- Separates the busbar chamber from the compartments below in a 700 mm wide supply cubicle, and forms the lintel over its top door.
- Datum: cubicle's left side, front frame face, top of the door.
- Walls at both sides have 30 mm front and rear flanges with 15 mm lips.
- The door seals below z 0 and a screwed cover above it, with screws at x 46 and 654, z 42. The 6 kg door's hinge foot sits at x 32 to 102. Its 3 mm restraint rope is anchored at x 200, y 10.
- Two busbar supports, 19 mm thick, stand at z 55 on x 130 and 575, with screws at y 198 and 694. Their four bars weigh 18 kg.
- Four live risers, 50.8 × 12.7 mm, pass at x 200, 300, 400 and 500, with front faces at y 625, 515, 390 and 265 where they cross z 55. The first slopes there at 45°. They carry 1,000 A and need 19 mm to earthed metal.
- A mounting plate hangs below from x 90 and 610, y 178.
- Yearly need: 40.

Four bars at 1,000 A must pass through a steel deck. A separate hole for each would ring a single phase with steel, which the alternating field would heat. All four therefore share one opening of 410 × 465 mm. It leaves at least 29 mm to the nearest bar, against the 19 mm required, and fits between the two busbar supports.

The deck is 1.9 mm DC01, laser-cut, folded, welded between the walls and powder coated with the carcass. Its front edge is folded down into a rail 85 mm high. The 30 mm below the door's top is the door's sealing face. The 55 mm above takes the cover and its screws at 42 mm, and brings the deck to the supports' level.

A lip under the rail stiffens it and has a 3.5 mm hole for the restraint rope. The rear edge is held only at its ends, so it is turned up 15 mm. Pilot holes of 4.4 mm take the support and cover screws, and two of 3.8 mm the mounting plate's.

CAD program (build123d, mm):

```python
"""Incomer deck. y = 0 is the door's outer face, 25 in front of the frame face from which the brief measures."""

from collections import defaultdict, namedtuple
from itertools import accumulate, pairwise
from build123d import *

SHEET = 1.9  # carcass, doors, covers, mounting plates, and the partitions that carry terminals
LONG_RADIUS = 3.2  # inside the long bends of carcass, plates and rear covers; all others have one thickness
DOORS_HIGH = 2000
BUS_CHAMBER = 300
CABLE_ROOM = 800  # under the main breaker
TALL = DOORS_HIGH + BUS_CHAMBER
DEPTH = 825
FRONT = 25  # face of the carcass
REAR = DEPTH - FRONT
MIDDLE = DEPTH / 2
WIDTH = dict(enumerate((700, 400, 600, 300, 550, 400, 500, 300, 600, 400, 300, 300, 300, 600, 400, 300), 1))  # by column
LEFT = dict(enumerate(accumulate(WIDTH.values(), initial=0), 1))
SECTIONS = {"Incomer": (1,), "Feeder": (2, 3, 4, 5), "Drive": (6, 7, 8, 9, 10), "Starter": (11, 12, 13), "Low": (14, 15, 16)}
START = {name: LEFT[columns[0]] for name, columns in SECTIONS.items()}
LENGTH = {name: sum(WIDTH[c] for c in columns) for name, columns in SECTIONS.items()}
SECTION_OF = {c: name for name, columns in SECTIONS.items() for c in columns}
BUS_ALLEYS = (4, 8, 13)
CABLE_ALLEYS = (2, 6, 10, 16)
COVER_JOINTS = (4, 8)  # columns at whose left edge two covers meet inside a section
FACE = 30  # sealing face beside an opening
WIDE_FACE = 55  # where a cover is screwed on
LIP = 15
CLEAR = 1  # between a sheet's edge and a lip
INSIDE = REAR - FRONT - 2 * (LIP + CLEAR)
PLATE_Y, METER_PLATE_Y = 330, 175  # faces of the mounting plates
PLATE_SCREW_X = 90
PLATE_SCREW_Y = 28
RUNNER_COLUMN = 9
CUT_CORNER = 10
RISER_OPENING, DROPPER_OPENING = (410, 465), (100, 465)  # in the decks
COVER_SCREW_X, COVER_SCREW_Z = 46, 42
LONG_COVER = 1000  # a wider one has screws in the middle too
PILOT = 3.8
COVER_PILOT = 4.4
STAY_HOLE = 3.5
STAY_X = defaultdict(lambda: 165, {  # from the hinge edge, where its loop hangs clear of the devices
    **dict.fromkeys(("Incoming cable door", "Main breaker door", "Meter door"), 200), **dict.fromkeys(("Direct starter door", "Small feeder door"), 180),
    **dict.fromkeys(("Low outgoing door", "Outgoing door", "High outgoing door"), 140), **dict.fromkeys(("Long MCB door", "Short MCB door"), 75)})
METER = 96
METERS = ("Digital meter", "Power meter", "Feeder meter", "Ammeter", "CT ammeter")
SELECTOR_PLATE = 48
KEYPAD = (58, 88)
LARGE_KEYPAD = (72, 125)
DEVICE_PITCH, WIDE_PITCH = 50, 60
TAG, TAG_GAP = (48, 12), 3  # between a tag and the device under it
TAGGED = {  # the heights of the devices that have one
    **dict.fromkeys(METERS, METER), "Keypad": KEYPAD[1], "Large keypad": LARGE_KEYPAD[1], "Selector": SELECTOR_PLATE}
POLE, MCB_WINDOW = 17.8, 48  # the 46 of a fixed cover, and 2 for the play of a door on its pivots
MCB = 4 * POLE
MCB_ROWS = {"Long": (6, (145,)), "Short": (3, (120, 280))}  # breakers in a row, heights of the rows in their door
ACB_X, ACB_Z = 305, 1198  # middle of the fascia
BAR_THICK = 12.7
BUS_Y = 477.5
BAR_SIDE = {"Incomer": -1, "Feeder": 1, "Drive": -1, "Starter": 1}  # neighbours lap face to face
DECK_Z = DOORS_HIGH + WIDE_FACE
SUPPORT_SCREWS = 496
SUPPORT_X = (130, 575, 1125, 1650, 2200, 2750, 3300, 3820, 4370, 4920, 5420)  # 550 apart at most: 105 kA peak gives 310 MPa, and IEC 60865 allows hard-drawn bars 375
TIE_HOLE_Y = 10


def spread(count, pitch):
    """Evenly spaced about 0."""
    return [(k - (count - 1) / 2) * pitch for k in range(count)]


def row(x, z, *devices, pitch=DEVICE_PITCH):
    """Lamps and buttons, each on a legend plate of its own."""
    return [(piece, x + k * pitch, z) for k, device in enumerate(devices) for piece in ("Legend plate", device)]


def tag_over(x, z, high):
    return "Tag", x, z + high / 2 + TAG_GAP + TAG[1] / 2


def tagged(device, x, z):
    return [(device, x, z), tag_over(x, z, TAGGED[device])]


def motor_controls(x, meter, *lower_row):
    """A meter over two rows of two lamps and buttons."""
    left, z = x - DEVICE_PITCH / 2, -185
    return [*tagged(meter, x, -95), *row(left, z, "Green lamp", "Start button"), *row(left, z - WIDE_PITCH, *lower_row)]


def selected_controls(x, meter, *lower_row):
    return [*motor_controls(x, meter, *lower_row), *tagged("Selector", x, -310)]


def feeder_lamps(x, z):
    return row(x, z, "Red lamp", "Green lamp", "Amber lamp")


def breaker_tags(x, kind):
    """One over each miniature breaker."""
    count, rows = MCB_ROWS[kind]
    return [tag_over(x + u, z, MCB_WINDOW) for z in rows for u in spread(count, MCB)]


Door = namedtuple("Door", "wide high hinge fittings handle label", defaults=((), None, True))  # handle: size, x, z, degrees clockwise from the right; every lever is off when level and on when upright


def outgoing_door(high):
    return Door(400, high, "right", row(170, -62, "Red lamp", "Green lamp", pitch=WIDE_PITCH), ("Small", 200, high / 2 - 20, 180))


DOORS = {
    "Incoming cable door": Door(700, CABLE_ROOM, "left"),
    "Main breaker door": Door(700, 800, "left", [("Breaker bezel", ACB_X, ACB_Z - CABLE_ROOM), ("Name plate", 128, -93)]),
    "Meter door": Door(700, 400, "left", [
        *row(225, -60, *[f"{colour} lamp" for colour in ("Red", "Yellow", "Blue", "Red", "Green", "Amber", "Red", "Amber")]),
        *tagged("Digital meter", 140, -160), ("Main stop", 245, -160), *tagged("Power meter", 350, -160), ("Control switch", 455, -160), *tagged("Digital meter", 560, -160)]),
    "Alley door": Door(400, 1000, "left", [("Alley label", 200, 555)], label=False),
    "Long MCB door": Door(600, 300, "left", breaker_tags(300, "Long")),
    "Star-delta door": Door(600, 700, "left", selected_controls(100, "CT ammeter", "Amber lamp", "Stop button"), ("Small", 435, -232, 90)),
    "Large feeder door": Door(600, 1000, "left", [*tagged("Feeder meter", 100, -95), *feeder_lamps(190, -90)], ("Large", 280, -365, 0)),
    "Right-hand drive door": Door(550, 500, "right", [*selected_controls(450, "Digital meter", "Stop button", "Amber lamp"), *tagged("Keypad", 332, -95), ("Filter fan", 195, -157)]),
    "Left-hand drive door": Door(500, 500, "left", [*selected_controls(100, "Digital meter", "Amber lamp", "Stop button"), *tagged("Keypad", 218, -95), ("Filter fan", 325, -265)]),
    "Medium feeder door": Door(500, 500, "left", [*tagged("Feeder meter", 100, -95), *feeder_lamps(190, -90)], ("Medium", 280, -260, 90)),
    "Large drive door": Door(600, 1000, "right", [
        *motor_controls(500, "Digital meter", "Stop button", "Amber lamp"), *tagged("Large keypad", 500, -370), *tagged("Selector", 500, -490),
        ("Outlet filter", 310, -157), ("Large filter fan", 310, 165)], ("Small", 165, -318, 0)),
    "Direct starter door": Door(300, 400, "left", [
        *row(55, -58, "Start button", "Green lamp", "Amber lamp"), *tagged("Ammeter", 105, -152), *row(80, -282, "Stop button"), *tagged("Selector", 160, -282)]),
    "Small feeder door": Door(300, 400, "left", [*feeder_lamps(55, -58), *tagged("Feeder meter", 105, -152)], ("Small", 150, -282, 90)),
    "Sub-incomer cable door": Door(600, 700, "left"),
    "Sub-incomer door": Door(600, 900, "left", [("Section label", 350, -55)], ("Large", 410, 170, 90)),
    "Sub-meter door": Door(600, 400, "left", [
        *tagged("Digital meter", 110, -95), *row(230, -75, "Red lamp", "Yellow lamp", "Blue lamp", pitch=WIDE_PITCH), *row(260, -165, "Red lamp", "Green lamp", pitch=WIDE_PITCH)]),
    "Short MCB door": Door(400, 400, "right"),
    "Low outgoing door": outgoing_door(300),
    "Outgoing door": outgoing_door(400),
    "High outgoing door": outgoing_door(500),
    "Tall alley door": Door(300, 2000, "right", label=False),
}
COLUMN_DOORS = {  # from the bottom up
    1: ["Incoming cable door", "Main breaker door", "Meter door"],
    2: ["Alley door"] * 2,
    3: ["Long MCB door", "Star-delta door", "Large feeder door"],
    5: ["Right-hand drive door"] * 4,
    6: ["Alley door"] * 2,
    7: ["Left-hand drive door"] * 3 + ["Medium feeder door"],
    9: ["Large drive door"] * 2,
    10: ["Alley door"] * 2,
    11: ["Direct starter door"] + ["Direct starter door", "Small feeder door"] * 2,
    12: ["Direct starter door"] * 5,
    14: ["Sub-incomer cable door", "Sub-incomer door", "Sub-meter door"],
    15: ["Short MCB door", "Low outgoing door", "Outgoing door", "High outgoing door", "Outgoing door"],
    16: ["Tall alley door"],
}
LEVELS = {c: list(accumulate([DOORS[d].high for d in COLUMN_DOORS[c]] if c in COLUMN_DOORS else [DOORS_HIGH // 2] * 2, initial=0)) for c in WIDTH}


def stay_x(name):
    return STAY_X[name] if DOORS[name].hinge == "left" else DOORS[name].wide - STAY_X[name]


def stay_holes(*names, x0=0, y=FRONT + TIE_HOLE_Y):
    """In the lip of the rail over those doors, for their restraint ropes."""
    return sorted({(x0 + stay_x(name), y) for name in names})


def offset_of(column):
    return LEFT[column] - START[SECTION_OF[column]]


def corners(x0, x1, z0, z1, inset_x, inset_z):
    return [(x, z) for x in (x0 + inset_x, x1 - inset_x) for z in (z0 + inset_z, z1 - inset_z)]


def cover_spans(section):
    return list(pairwise([0, *[offset_of(c) for c in SECTIONS[section] if c in COVER_JOINTS], LENGTH[section]]))


def front_covers(section):
    """(x0, x1, z0, z1) of the covers over the bus chamber and the bus alley."""
    top = [(x0, x1, DOORS_HIGH, TALL) for x0, x1 in cover_spans(section) if section != "Low"]
    return top + [(offset_of(c), offset_of(c) + WIDTH[c], *levels) for c in SECTIONS[section] if c in BUS_ALLEYS for levels in pairwise(LEVELS[c])]


def screws_of(x0, x1, z0, z1):
    """A front cover's screws: at the corners, and in the middle of the longest cover."""
    middle = [((x0 + x1) / 2, z) for z in (z0 + COVER_SCREW_Z, z1 - COVER_SCREW_Z) if x1 - x0 > LONG_COVER]
    return corners(x0, x1, z0, z1, COVER_SCREW_X, COVER_SCREW_Z) + middle


def cover_screws(section, low=0, high=TALL):
    return [(x, z) for cover in front_covers(section) for x, z in screws_of(*cover) if low < z < high]


def plate_face(column):
    return METER_PLATE_Y if column == 1 else PLATE_Y


def plate_screw_xs(column):
    return PLATE_SCREW_X, WIDTH[column] - PLATE_SCREW_X


PLATE_COLUMNS = [c for c in COLUMN_DOORS if c not in CABLE_ALLEYS]
HUNG_COLUMNS = [c for c in PLATE_COLUMNS if SECTION_OF[c] != "Low" and c != RUNNER_COLUMN]


def face_on(y):
    """Plane parallel to the doors; it takes (x, z)."""
    return Plane.XZ.offset(-y)


def side_on(x):
    """Plane parallel to the walls; it takes (y, z)."""
    return Plane.YZ.offset(x)


def level(z):
    return Plane.XY.offset(z)


def rectangles(plane, wide, high, at=((0, 0),), radius=0):
    with BuildSketch(plane) as sketch:
        with Locations(*at):
            RectangleRounded(wide, high, radius) if radius else Rectangle(wide, high)
    return sketch.sketch


def spans(plane, *limits, radius=0):
    """Rectangles by their limits (u0, u1, v0, v1)."""
    with BuildSketch(plane) as sketch:
        for u0, u1, v0, v1 in limits:
            with Locations((u0, v0)):
                Rectangle(u1 - u0, v1 - v0, align=Align.MIN)
        if radius:
            fillet(sketch.vertices(), radius)
    return sketch.sketch


def circles(plane, diameter, at=((0, 0),)):
    with BuildSketch(plane) as sketch:
        with Locations(*at):
            Circle(diameter / 2)
    return sketch.sketch


def folded(plane, line, thick=SHEET, radius=None):
    """Section of a sheet with one face on the line and its metal to the left of it."""
    points, radius = [Vector(point) for point in line], radius or thick
    normals = [(b - a).normalized().rotate(Axis.Z, 90) for a, b in pairwise(points)]
    others = [p + (m + n) * (thick / (1 + m.dot(n))) for p, m, n in zip(points, [normals[0], *normals], [*normals, normals[-1]])]
    with BuildSketch(plane) as section:
        Polygon(*points, *reversed(others), align=None)
        for point, other, (m, n) in zip(points[1:], others[1:], pairwise(normals)):
            outer, inner = (point, other) if m.cross(n).Z > 0 else (other, point)
            fillet(section.vertices().sort_by_distance(inner)[0], radius)
            fillet(section.vertices().sort_by_distance(outer)[0], radius + thick)
    return section.sketch


section = "Incomer"

length, back, top = LENGTH[section], MIDDLE + INSIDE / 2 - SHEET, level(WIDE_FACE)
outline = [(back, WIDE_FACE + LIP), (back, WIDE_FACE), (FRONT, WIDE_FACE), (FRONT, -FACE), (FRONT + LIP, -FACE)]
relief = LONG_RADIUS + 2 * SHEET
with BuildPart() as part:
    extrude(folded(side_on(FACE), outline, radius=LONG_RADIUS), length - 2 * FACE)
    extrude(spans(top, (SHEET, length - SHEET, FRONT + LIP + CLEAR, back - relief)), -SHEET)
    for column in SECTIONS[section]:
        x0, x1 = offset_of(column), offset_of(column) + WIDTH[column]
        if column in BUS_ALLEYS:  # the lip is left flat and takes the alley cover's upper screws
            extrude(spans(face_on(FRONT), (x0 + FACE, x1 - FACE, -FACE, relief - FACE)), -LIP, mode=Mode.SUBTRACT)
            extrude(spans(face_on(FRONT), (x0 + FACE + SHEET, x1 - FACE - SHEET, -WIDE_FACE, relief - FACE)), -SHEET)
        if column in (1, *BUS_ALLEYS):  # all four bars pass through one opening, so no steel rings a single phase
            extrude(rectangles(top, *(RISER_OPENING if column == 1 else DROPPER_OPENING), [((x0 + x1) / 2, BUS_Y)], CUT_CORNER), -SHEET, mode=Mode.SUBTRACT)
        if column in COLUMN_DOORS:
            extrude(circles(level(-FACE), STAY_HOLE, stay_holes(COLUMN_DOORS[column][-1], x0=x0)), SHEET, mode=Mode.SUBTRACT)
        if column in HUNG_COLUMNS:
            extrude(circles(top, PILOT, [(x0 + x, plate_face(column) + PLATE_SCREW_Y) for x in plate_screw_xs(column)]), -SHEET, mode=Mode.SUBTRACT)
    y = BUS_Y + BAR_SIDE[section] * BAR_THICK / 2
    feet = [(x - START[section], y + way * SUPPORT_SCREWS / 2) for x in SUPPORT_X if 0 < x - START[section] < length for way in (-1, 1)]
    extrude(circles(top, COVER_PILOT, feet), -SHEET, mode=Mode.SUBTRACT)
    screws = [(x, z - DOORS_HIGH) for x, z in cover_screws(section, DOORS_HIGH - WIDE_FACE, DECK_Z)]
    extrude(circles(face_on(FRONT), COVER_PILOT, screws), -SHEET, mode=Mode.SUBTRACT)

result = part.part
```
